- Decorative strip along the foot of a media cabinet's right end; it covers the lower part of the joints between bottom rail and posts.
- Datum: the case's front lower corner on that end.
- The end face is flat and flush over its 450 mm depth: a post of 48 mm at each end with upright grain, and a rail between them with level grain. The rail is 64 mm high.
- At the datum the strip turns the corner into a front strip of the same section. Drawer fronts leave that one 41 mm of height.
- The rear end finishes flush with the case's back, near a wall.
- The cabinet's top overhangs the end by 27 mm; the strip should stay inside that.
- Knocks from shoes and vacuum cleaners; heated rooms.
- 600 a year.

I use maple with its grain along the strip, the same way as the rail, so the two move together. The posts' grain runs across it, but over 48 mm that is only about 0.7 mm a year, so the whole flat back can be glued.

The section is 18 mm deep and 24 mm high, inside the overhang and below the drawer fronts. Its foot is 14 mm high and ends in an ovolo of 6 mm radius, whose rounded edge takes knocks better than a sharp one. A 2 mm step and an 8 mm cove lead back to a 3 mm flat at the top. Router cutters reach every curve from outside.

The front end is mitred at 45°, so the strip is 450 mm long at its back and 468 mm at its outer edge. The rear end is sawn square, since nothing continues there.

The model, in CadQuery:

```python
"""Right base moulding.

The origin is at the middle of the back's lower edge; the case's front lower corner is at x = -225, and the outside faces -y.
"""

import math
import cadquery as cq

DEPTH = 450
BASE_W, BASE_H, COVE_R, OVOLO_R, OVOLO_W, OVOLO_Z = 18, 24, 8, 6, 7, 14
SIDES = (-1, 1)


def base_section():
    """An ovolo, a fillet and a cove."""
    c = math.sqrt(0.5)
    return (
        cq.Workplane("YZ", origin=(0, -BASE_W, 0))
        .moveTo(0, 0)
        .lineTo(BASE_W, 0)
        .lineTo(BASE_W, BASE_H)
        .lineTo(OVOLO_W + COVE_R, BASE_H)
        .threePointArc((OVOLO_W + COVE_R * c, BASE_H - COVE_R * c), (OVOLO_W, BASE_H - COVE_R))
        .lineTo(OVOLO_W, OVOLO_Z)
        .lineTo(OVOLO_R, OVOLO_Z)
        .threePointArc((OVOLO_R * (1 - c), OVOLO_Z - OVOLO_R * (1 - c)), (0, OVOLO_Z - OVOLO_R))
        .close()
    )


def moulding(section, wide, length, mitred):
    """A length along x with its back at y = 0; mitred lists the ends (-1, 1) that are cut at 45 degrees."""
    left, right = [end * (length / 2 + wide * (end in mitred)) for end in SIDES]
    plan = (
        cq.Workplane("XY")
        .polyline([(-length / 2, 0), (left, -wide), (right, -wide), (length / 2, 0)])
        .close()
        .extrude(BASE_H)
    )
    return section.extrude(length, both=True).intersect(plan)


def make_left_base_moulding():
    return moulding(base_section(), BASE_W, DEPTH, [1])


result = make_left_base_moulding().mirror("YZ")
```
